- Ties together the front ends of ten seat sticks in a folding chair.
- The sticks are 25 mm thick and lie side by side on an arc of radius 268 mm, each turned 6° from the next: 54° between the middles of the outermost two.
- The second and ninth sticks are the rear legs, with 9 mm holes, and they carry the rod. They stand 192 mm apart. The others are slats with 11.5 mm holes.
- Overload, with the weight in the middle of the seat: 800 N, spread over the six slats between the legs. No lasting bend is allowed there. With the weight over the chair's front feet the load is 1,190 N, and a slight bend is accepted.
- The slats shift and turn on the rod whenever the chair folds.
- Leave 1.5 mm of play at each end of the row, adjustable with a metric spanner.
- Sea air, rain and oiled hardwood.
- One a chair, 200 a year.

Six equal loads at sevenths of the span give M = 800 × 192 / 7 = 21.9 N·m. On a 6 mm rod that is 1,035 MPa. Hard-drawn stainless spring steel 301 bears about 1,200 MPa and returns to shape; soft 304, at about 230 MPa, would need to be 10 mm thick, too thick for the legs' 9 mm holes. At 1,190 N the stress is 1,540 MPa, so the rod keeps the slight bend that is accepted there.

The rod follows the sticks: one rolled radius of 268 mm over 54°, so that each stick is crossed nearly squarely. From the middle of each outermost stick it runs straight for 26 mm, which gives the washer and nuts a square seat.

The ends carry 16 mm of M6 thread, a size that ordinary spanners fit. It reaches 2.7 mm into the outermost stick, so the nut can be set closer. The rest of the shank stays smooth, because the slats slide on it. Ends are chamfered 0.6 mm. The rod is cut to about 304 mm, threaded, then rolled.

The part in CadQuery (millimetres):

```python
"""Front rod."""

from math import radians, sin
import cadquery as cq

THICK = 25
SEAT_SPAN = 230
RADIUS = 454                # from the axis that the sticks fan round to the seat's hinge, SEAT_SPAN along the sticks from this rod
STEP = 6                    # degrees from stick to stick
SEAT_ANGLE = 54
BACK_FAN = [n - 4.5 for n in range(10)]     # places in steps, near side first
ROD = 6                     # hard-drawn wire, so that it springs back after a sitter
ROD_CHAMFER = 0.6
WASHER_H = 1.6
NUT_H = 5.2
IN_CAP = 5                  # rod inside the dome nut
PLAY = 1.5                  # washer to wood, set by the nut: room for folding and swelling
ROD_END = WASHER_H + NUT_H + IN_CAP

# radius, half the arc, straight length from the middle of the outermost stick to the washer
radius = RADIUS - SEAT_SPAN * sin(radians(SEAT_ANGLE))
angle = BACK_FAN[-1] * STEP
straight = THICK / 2 + PLAY


def rod_end(side):
    """The washer's seat on a rod, z pointing outward."""
    return (
        cq.Location((0, 0, radius))
        * cq.Location((0, 0, 0), (1, 0, 0), side * angle)
        * cq.Location((0, side * straight, -radius))
        * cq.Location((0, 0, 0), (1, 0, 0), -side * 90)
    )


def rod_point(side, out):
    """A point on the rod's centreline, as (y, z)."""
    x, y, z = (rod_end(side) * cq.Location((0, 0, out))).toTuple()[0]
    return y, z


path = (
    cq.Workplane("YZ")
    .moveTo(*rod_point(-1, ROD_END))
    .lineTo(*rod_point(-1, -straight))
    .threePointArc((0, 0), rod_point(1, -straight))
    .lineTo(*rod_point(1, ROD_END))
    .wire()
)

result = (
    cq.Workplane(cq.Plane(rod_end(-1)))
    .workplane(offset=ROD_END)
    .circle(ROD / 2)
    .sweep(path)
    .faces("%PLANE")
    .edges()
    .chamfer(ROD_CHAMFER)
)
```
